At a robot's shoulder, a curved rail for range-monitoring cams turns with the link arm and needs a guard against weld spatter and knocks. The rail is 35 mm wide with its outer face at 245 mm radius, and has M6 screw places on its middle line at 0°, -50° and -100°; cover it from at least +15° to -115°, and keep clear of the fixed column, whose face lies 39 mm to one side of that middle line. The guard swings through 146° with the arm, must come off for setting the cams, and is needed 1,500 times a year.

The rail already has the right curve and stiffness, so the guard can be a thin strip lying on it. It is cut by laser from 2 mm DC01 sheet, rolled to 245 mm inside radius and powder coated. At this volume a press tool would gain little on so plain a shape.

The band is 66 mm wide. It overhangs the rail by 15.5 mm on each side, which shades the edges from spatter, and still passes the column with 6 mm to spare. It runs from +17° to -117°, a little beyond the part to be covered.

Three 6.6 mm holes take the M6 screws, so three screws free it, and with it the rail that they also hold. For setting the cams, the same screws go back without the band and hold the rail alone; they then reach 2 mm deeper, and the threads have room for that. The edges are broken by 0.3 mm, because hands reach here and paint thins on sharp corners.

CAD program (CadQuery, mm):

```python
"""Shoulder band."""

import cadquery as cq

CLEARANCE = {3: 3.4, 4: 4.5, 5: 5.5, 6: 6.6, 8: 9, 10: 11, 12: 13.5, 16: 17.5, 24: 25}
CASE_D = 370
BAND_T, BAND_Y, BAND_ANGLES, BAND_POST_H = 2, (-24, 42), (-117, 17), 50
CAM_RAIL = (35, 10)
BAND_POST_ANGLES = (-100, -50, 0)
SHEET_EDGE_BREAK = 0.3

CAM_RAIL_R = CASE_D / 2 + BAND_POST_H + 0.05
BAND_R = CAM_RAIL_R + CAM_RAIL[1]
BAND_W = BAND_Y[1] - BAND_Y[0]


def make_shoulder_band():
    band = (
        cq.Workplane("XZ")
        .moveTo(BAND_R + BAND_T / 2, 0)
        .rect(BAND_T, BAND_W)
        .revolve(BAND_ANGLES[1] - BAND_ANGLES[0], (0, 0, 0), (0, 1, 0))
        .rotate((0, 0, 0), (0, 0, 1), BAND_ANGLES[0])
        .edges()
        .chamfer(SHEET_EDGE_BREAK)
    )
    drill = cq.Workplane("YZ", origin=(BAND_R - 1, 0, 0)).circle(CLEARANCE[6] / 2).extrude(BAND_T + 2)
    for angle in BAND_POST_ANGLES:
        band = band.cut(drill.rotate((0, 0, 0), (0, 0, 1), angle))
    return band


result = make_shoulder_band()
```
